- Ties the walls of two box beams that meet end to end, from inside. One lies against the top walls and one against the bottom walls at each joint.
- Datum: the joint line. The beams' ends stand 2 mm apart.
- Room: the inside is 69.9 mm wide with 8 mm corner radii, so 54 mm of the wall is flat.
- Walls 15.9 mm thick, with 13.5 mm holes on the centre line at 30, 60, 90, 120 and 150 mm to each side. M12 × 40 screws come from outside.
- No hand or tool reaches the inside once the beams are together.
- Load: 27 kN pull or push along the beam.
- Dry, closed space.
- 240 a year.

Because nothing can be held inside the closed beam, the bar is its own nut: ten M12 threads in a piece of S355 flat bar, sawn to length and tapped.

The 40 mm screws leave 24 mm beyond the wall, so a thickness of 25.4 mm uses all of that thread. A width of 44.5 mm lies on the 54 mm flat and clears the corner radii.

The length of 340 mm leaves 14 mm of steel beyond the last hole. Through a hole the section is (44.5 − 12) × 25.4 = 824 mm², so 27 kN gives 33 MPa.

Friction carries the load, not the screws' shanks, which have play in their holes. Five screws at about 39 kN and a friction of 0.15 hold 29 kN. That is just enough, so they must be tightened by torque.

The model, in build123d:

```python
"""Joint bar. Ties the top or the bottom walls of two beam tubes."""

from build123d import *

INCH = 25.4
UP = (0, 0, 1)
BOTH = (-1, 1)
JOINT_BAR, JOINT_BAR_SCREWS = (340, 1.75 * INCH, INCH), [(side * x, 0) for side in BOTH for x in range(30, 160, 30)]  # inside the beam


def about(size, middle=0):
    return middle - size / 2, middle + size / 2


def block(x, y, z, mode=Mode.ADD):
    with Locations(((x[0] + x[1]) / 2, (y[0] + y[1]) / 2, (z[0] + z[1]) / 2)):
        Box(abs(x[1] - x[0]), abs(y[1] - y[0]), abs(z[1] - z[0]), mode=mode)


def bosses(points, way, d, length, mode=Mode.ADD):
    with Locations(*[Plane(origin=p, z_dir=way) for p in points]):
        Cylinder(d / 2, length, align=(Align.CENTER, Align.CENTER, Align.MIN), mode=mode)


def holes(points, way, d, depth):
    if points:
        bosses(points, way, d, depth, Mode.SUBTRACT)


length, w, t = JOINT_BAR
with BuildPart() as bar:
    block(about(length), about(w), (0, t))
    holes(JOINT_BAR_SCREWS, UP, 12, t)

result = bar.part
```
